Design the lower front wall of a welded, fluid-filled transformer tank. Datum: the wall's mid-length, at the top of the tank floor, seen from outside.

- It stands on the floor between two end walls, 1520 mm apart inside. A horizontal plate lies on its top edge at 1370 mm.
- A stiffening channel 240 mm high and 1454 mm long is welded outside, centred 698 mm up.
- Drain: an Rp 2 boss, 76 mm across, welded outside, 330 mm to the right and 75 mm up.
- Sampling: an Rp 1/2 boss, 32 mm across, 70 mm to the right and 50 mm up.

Inside pressure reaches 69 kPa plus up to 18 kPa of fluid head. During filling the tank is under full vacuum. Two jacking brackets near the lower corners bring about 25 kN each. It stands outdoors. We build 150 a year.

Vacuum is the worst case. The channel leaves 578 mm of free height below it and 552 mm above. Taken as a strip fixed at both edges, the lower field of a 15 mm plate sees 0.101 × 578²/(2 × 15²) = 75 MPa. At 10 mm that would be 169 MPa, 0.72 of the yield of S235, before any jacking load. I take 15 mm.

The wall is one flat plate, 1520 × 1370 mm, laser-cut with both ports in the same cut, so no seam crosses it and nothing needs machining. It is painted after welding.

The ports are 61.6 and 23.0 mm, 2 mm over the thread diameters. Pipe ends and taps clear the plate, and the bosses still cover the holes with 4.5 mm or more all round for their welds.

The part in OpenSCAD (millimetres):

```openscad
// Front wall, seen from outside. The outer face is z = 0; y counts from the ground, 110 mm below the top of the tank floor.

$fn = 96;

R_HALF = 20.955;
R_2 = 59.614;
TANK_L = 1550;
WALL = 15;
INNER_L = TANK_L - 2 * WALL;
BAY_Z = 1480;
BASE_H = 110;
DRAIN_AT = [330, 185];
SAMPLE_AT = [70, 160];
eps = 0.1;

low = BASE_H;
top = BAY_Z;
ports = [[DRAIN_AT, R_2 + 2], [SAMPLE_AT, R_HALF + 2]];

// A rectangle, extruded from z0 to z1.
module slab(wide, high, z0, z1, at = [0, 0]) {
    translate([at[0], at[1], z0])
        linear_extrude(z1 - z0)
            square([wide, high], center = true);
}

// Through holes in the sheet.
module holes(across, places) {
    for (at = places)
        translate([at[0], at[1], -WALL - eps])
            cylinder(d = across, h = WALL + 2 * eps);
}

difference() {
    slab(INNER_L, top - low, -WALL, 0, [0, (low + top) / 2]);
    for (port = ports)
        holes(port[1], [port[0]]);
}
```
